Design the rear cap of a 60 mm servo motor. It protects the encoder from hose water and lets its lead out.

Measured from the bracket face that it stands on, about the motor axis:
- a register on the bracket, 43 mm across and 0.8 high, centres it;
- an O-ring of 46 bore and 1.2 cord lies in a groove of the bracket;
- three M2 screws at radius 27, at 33°, 168° and 273°;
- the encoder fills 40.5 mm across up to 7.8 mm, and a socket near the middle reaches 12.1 mm;
- the lead, 6 mm thick, leaves radially at 90°, 8.5 mm up, through a rubber grommet of 9 mm outside and 1.8 long;
- a clamp piece for the lead, 21.4 wide, sits outside on a flat, 25.6 mm from the axis, with M2 screws 16.4 apart.

It may be up to 28 mm long and must stay within a 60 mm square. IP67. Yearly quantity: 50,000.

Hose water, small ears and fine threads in one piece point to a zinc die casting, faced, bored and painted.

The cap is 47 mm across, with drafted walls of about 2.6 mm and a roof of 3 mm. It is 15.5 mm long, which leaves 12.5 mm inside for the 12.1 mm socket. A flange of 50.4 mm covers the O-ring, and three ears carry the screws outside the seal. A turned seat of 43.1 mm fits over the register.

On one side the wall swells into a milled flat for the clamp piece. Its two M2 threads, 3.7 mm deep, end in solid metal, so no water gets in there. Between them is a counterbore of 8.2 mm. It squeezes the grommet's wall from 1.5 to 1.1 mm, about 27%, which seals the jacket and the cover at once. The counterbore is 3.2 mm deep, and a 6.2 mm hole leads on inside.

The model, in build123d:

```python
"""Encoder cover."""

import math
from build123d import *

BRACKET_REAR = 62
BODY_L = 77.5
DRAFT = 1.5
CORE_DRAFT = 2
STOCK = 0.5
SEMS = {2: (0.4, 3.5, 1.3, 4.3, 0.5, 0.3), 3: (0.5, 5.5, 2, 6, 0.7, 0.5)}
M2_HOLE = 2.4
REGISTER_D = 43
CAP_D, CAP_WALL, CAP_END, CAP_R, CAP_L = 47, 2.6, 3, 2.5, BODY_L - BRACKET_REAR
CAP_FLANGE_D, CAP_FLANGE_T, EAR_D, EAR_R, EAR_ANGLES = 50.4, 2.2, 5.2, 27, (33, 168, 273)
OUTLET_SEAT, OUTLET_SEAT_W, OUTLET_AT, OUTLET_THREAD = 25.6, 21.4, 8.5, 3.7
OUTLET_PITCH = 16.4
OUTLET_HOLE = 6.2
SEAL_SEAT = 8.2
SEAL_SEAT_L = 3.2
UP = (Align.CENTER, Align.CENTER, Align.MIN)


def polar(r, angle):
    return r * math.cos(math.radians(angle)), r * math.sin(math.radians(angle))


def tan(angle):
    return math.tan(math.radians(angle))


EARS = [polar(EAR_R, a) for a in EAR_ANGLES]
OUTLET_SCREWS = [(s * OUTLET_PITCH / 2, 0) for s in (-1, 1)]
OUTLET = Plane((0, OUTLET_SEAT, OUTLET_AT), (-1, 0, 0), (0, 1, 0))  # on the encoder cover
CAP_SEAT, CAP_SEAT_L = REGISTER_D + 0.1, 1.5


def half_section(points):
    """A sketch to revolve about Z, from points (radius, z) or (radius, z, fillet)."""
    with BuildSketch(Plane.XZ) as sketch:
        Polygon(*[p[:2] for p in points], align=None)
        for r, z, radius in (p for p in points if len(p) == 3):
            fillet(sketch.vertices().sort_by_distance((r, z, 0))[0], radius)
    return sketch.sketch


def tapped(d, depth):
    """The section of a blind tapped hole below z = 0: countersink, thread, a pitch and a half more of core, drill point."""
    pitch = SEMS[d][0]
    core, end = (d - pitch) / 2, depth + 1.5 * pitch + 0.1
    return [(0, 0), (d / 2 + 0.15, 0), (d / 2, -0.15), (d / 2, -depth), (core, -depth), (core, -end), (0, -end - core * tan(20))]


def revolved(points):
    with BuildPart() as tool:
        revolve(half_section(points), Axis.Z)
    return tool.part


def drafted(sketch, z0, z1, angle, neutral=0):
    """A prism that has the sketch's size at z = neutral and narrows toward +z."""
    with BuildPart() as prism:
        extrude(Pos(0, 0, z0) * sketch, z1 - z0, dir=(0, 0, 1))
        draft(prism.faces().sort_by(Axis.Z)[1:-1], Plane.XY.offset(neutral), angle)
    return prism.part


def cast_encoder_cover():
    inside, height = CAP_D / 2 - CAP_WALL, CAP_L - CAP_END
    with BuildSketch() as rim:
        Circle(CAP_FLANGE_D / 2)
        for a in EAR_ANGLES:
            with Locations(polar(EAR_R - 2, a)):
                SlotCenterToCenter(4, EAR_D, rotation=a)
    with BuildSketch() as wall:
        Circle(CAP_D / 2)
        Rectangle(OUTLET_SEAT_W + 1, OUTLET_SEAT + 0.7, align=(Align.CENTER, Align.MIN))
        fillet([v for v in wall.vertices() if abs(abs(v.X) - OUTLET_SEAT_W / 2 - 0.5) < 0.01], 2)
    with BuildPart() as casting:
        add(drafted(wall.sketch, -STOCK, CAP_L, DRAFT))
        fillet(casting.faces().sort_by(Axis.Z)[-1].edges(), CAP_R - 1)
        add(drafted(rim.sketch, -STOCK, CAP_FLANGE_T, CORE_DRAFT))
        with BuildPart(mode=Mode.SUBTRACT) as room:
            with Locations((0, 0, -STOCK)):
                Cone(inside, inside - (height + STOCK) * tan(CORE_DRAFT), height + STOCK, align=UP)
            fillet(room.faces().sort_by(Axis.Z)[-1].edges(), 1)
    return casting.part


with BuildPart() as cover:
    add(cast_encoder_cover())
    split(bisect_by=Plane.XY, keep=Keep.TOP)
    split(bisect_by=OUTLET, keep=Keep.BOTTOM)
    revolve(half_section([(0, 0), (CAP_SEAT / 2 + 0.3, 0), (CAP_SEAT / 2, 0.3), (CAP_SEAT / 2, CAP_SEAT_L), (0, CAP_SEAT_L)]), Axis.Z, mode=Mode.SUBTRACT)
    with Locations(*EARS):
        Hole(M2_HOLE / 2, depth=CAP_FLANGE_T + 0.5)
    with Locations(OUTLET):
        CounterBoreHole(OUTLET_HOLE / 2, SEAL_SEAT / 2, SEAL_SEAT_L, 7)
        CounterSinkHole(SEAL_SEAT / 2, SEAL_SEAT / 2 + 0.1, 1, 90)
        with Locations(*OUTLET_SCREWS):
            add(revolved(tapped(2, OUTLET_THREAD)), mode=Mode.SUBTRACT)

result = cover.part
```
